Background: the casters of a 30 t cart run on pairs of wheels, each turning freely on a fixed pin. The core is the wheel's metal centre, between tyre and bearings. Forty a year.

Requirements, from the wheel's middle plane:
- The tyre is a press-on polyurethane tyre on a steel band, 304.8 bore and 160 wide, to be held by its press fit alone.
- Two taper roller bearings, 90 x 160 x 32.5, stand with the backs of their outer rings toward each other, 32.5 to each side of the middle. The largest bore allowed behind a ring is 146.
- A 160 x 12 shaft seal closes each side, flush with the wheel's face.
- A sleeve up to 144 across passes between the bearings.
- Wheel load 57 kN, plus side thrust in turns.
- Wet, gritty floors.

Bearings and tyre must run true to each other, so the core is one turned ring of C45.

The outside is 305.08, which gives the band 0.28 of interference over its full 160 width. Each side has a 159.92 seat, 47.5 deep: 32.5 for the bearing, 3 of free space and 12 for the seal. Because ring and seal share one diameter, a single bore serves both. The outer ring sits 0.08 tight, since the load travels round it as the wheel turns.

Between the seats a 146 bore leaves a shoulder 7 high. It takes the side thrust and still passes the sleeve.

The 73 wall is solid. At about 68 kg the core is heavy, but thinning it would mean deep recesses or welding. Edges have 1 mm lead-ins for pressing.

CAD program (FreeCAD, mm):

```python
"""Caster core."""

import FreeCAD as App
import Part
from FreeCAD import Vector

LEAD_IN = 1  # chamfer on seats, bores and shaft ends
TYRE_W = 160
BAND_BORE = 305
CORE_D = BAND_BORE + 0.08  # the band is sold with a bore of 304.8, 0.28 under its core; 305 is only its nominal size
BEARING_D = 160
BEARING_T = 32.5
BEARING_SHOULDER = 146
CUP_SEAT = BEARING_D - 0.08  # R7
SEAL_W = 12
SEAT_DEEP = BEARING_T + SEAL_W + 3

half, shoulder = TYRE_W / 2, TYRE_W / 2 - SEAT_DEEP
core_r, seat_r, bore_r = CORE_D / 2, CUP_SEAT / 2, BEARING_SHOULDER / 2

# Half the section, in the XZ plane; every outside corner has a lead-in.
points = [
    (core_r - LEAD_IN, -half),
    (core_r, -half + LEAD_IN),
    (core_r, half - LEAD_IN),
    (core_r - LEAD_IN, half),
    (seat_r + LEAD_IN, half),
    (seat_r, half - LEAD_IN),
    (seat_r, shoulder),
    (bore_r + LEAD_IN, shoulder),
    (bore_r, shoulder - LEAD_IN),
    (bore_r, -shoulder + LEAD_IN),
    (bore_r + LEAD_IN, -shoulder),
    (seat_r, -shoulder),
    (seat_r, -half + LEAD_IN),
    (seat_r + LEAD_IN, -half),
]
section = Part.Face(Part.makePolygon([Vector(x, 0, z) for x, z in points + points[:1]]))
core = section.revolve(Vector(0, 0, 0), Vector(0, 0, 1), 360)

result = core
Part.show(result)
```
